We need a housing for the inboard bearing of each wheel axle: 200 a year. It mounts on a 3 mm aluminium wall with a 44.2 mm hole on the axle's line and three 5.5 mm holes evenly spaced on a 55 mm circle.

Take the wall's inboard face as datum. The bearing is a 6003-2RS, 17 x 35 x 10, and lies from 1 to 11 mm inboard of it. Another bearing locates the axle, so this one must be free to slide lengthwise. Radial load reaches about 1.8 kN at peak motor torque.

A motor passes 25 mm inboard of the datum. On the other side a sprocket's chain runs 5.9 mm from the wall, so only low screw heads fit there. Dry, dusty, some chain grease.

The housing has to centre a bearing on a thin wall and let it float, so it is a plain flanged ring, turned from 6061-T6 bar. The seat and the spigot that centres it are coaxial turned faces.

- **Spigot:** 43.9 mm across and 3 mm long. It fills the wall's hole and ends flush, clear of the sprocket.
- **Bore:** 35.01 mm, straight through 16 mm, without shoulder or circlip groove. The 10 mm bearing has 4 mm of seat beyond it on one side and 2 mm on the other, so it can find its own place. At 1.8 kN the seat sees 1,800 / (35 × 10) = 5 MPa.
- **Flange:** 66 mm across and 13 mm thick, which leaves 12 mm to the motor.
- **Threads:** three M5 holes tapped right through the flange. The screws come from the sprocket side, where only their low heads stand out.

The part in build123d (millimetres):

```python
"""Inner housing.

z = 0 is the spigot's end, flush with the wall's face on the sprocket side, and z points inboard: the datum, the wall's inboard face, is z = 3.
"""

import math
from build123d import *

Z = Vector(0, 0, 1)
CUT = Mode.SUBTRACT
STANDING = (Align.CENTER, Align.CENTER, Align.MIN)
SHEET = 3
EDGE = 0.5  # chamfer on turned pieces and fitting holes
SLIP = 0.02  # half of it is added to the bearing's diameter, so that the bearing floats in its seat (H7)
INNER_BEARING = (17, 35, 10)
SPIGOT_D = 44
HOUSING_H = 20
HOUSING_SCREWS = [(27.5 * math.sin(a), 27.5 * math.cos(a)) for a in map(math.radians, (0, 120, 240))]
HOUSING_OUT = [(SPIGOT_D - 0.1, SHEET), (66, HOUSING_H)]
INNER_HOUSING_OUT, INNER_HOUSING_IN = [HOUSING_OUT[0], (66, 13)], [(INNER_BEARING[1] + SLIP / 2, SHEET + 13)]


def along(at, way):
    """A place whose z points the given way."""
    return Plane(at, z_dir=way).location


def on_z(z, points):
    return [(x, y, z) for x, y in points]


def boss(points, way, d, length, mode=Mode.ADD):
    with Locations(*[along(at, way) for at in points]):
        Cylinder(d / 2, length, align=STANDING, mode=mode)


def bore(points, way, d, depth):
    boss(points, way, d, depth, CUT)


def outline(points, r=0, mode=Mode.ADD):
    """A closed polygon with rounded corners."""
    with BuildSketch(mode=Mode.PRIVATE) as shape:
        with BuildLine():
            FilletPolyline(*points, radius=r, close=True) if r else Polyline(*points, close=True)
        make_face()
    add(shape.sketch, mode=mode)


def length_of(steps):
    return sum(length for _, length in steps)


def contour(steps, inside=False):
    """(radius, z) along the steps (diameter, length) of a shaft, with every proud corner chamfered, or of a bore, with both mouths chamfered."""
    points, z, edge = [], 0, EDGE if inside else -EDGE
    for k, (d, length) in enumerate(steps):
        ends = []
        for other in (k - 1, k + 1):
            drop = (d - steps[other][0]) / 2 * (not inside) if 0 <= other < len(steps) else math.inf
            ends.append(math.copysign(min(drop, EDGE, length / 3), edge) if drop > 0 else 0)
        runs = [EDGE if 0 < abs(end) < 0.05 else abs(end) for end in ends]  # a fit begins with a taper
        points += [(d / 2 + ends[0], z), (d / 2, z + runs[0]), (d / 2, z + length - runs[1]), (d / 2 + ends[1], z + length)]
        z += length
    points = [(round(r, 4), round(z, 4)) for r, z in points]
    return [p for k, p in enumerate(points) if not k or p != points[k - 1]]


def spin(points):
    """Revolves a half section (radius, z) about z."""
    with BuildSketch(Plane.XZ, mode=Mode.PRIVATE) as half:
        outline(points)
    revolve(half.sketch, Axis.Z)


def turn(outside, inside=None):
    spin(contour(outside) + (contour(inside, True)[::-1] if inside else [(0, length_of(outside)), (0, 0)]))


with BuildPart() as housing:
    turn(INNER_HOUSING_OUT, INNER_HOUSING_IN)  # seat for a 6003
    bore(on_z(SHEET, [(z, y) for y, z in HOUSING_SCREWS]), Z, 5, INNER_HOUSING_OUT[1][1])

result = housing.part
```
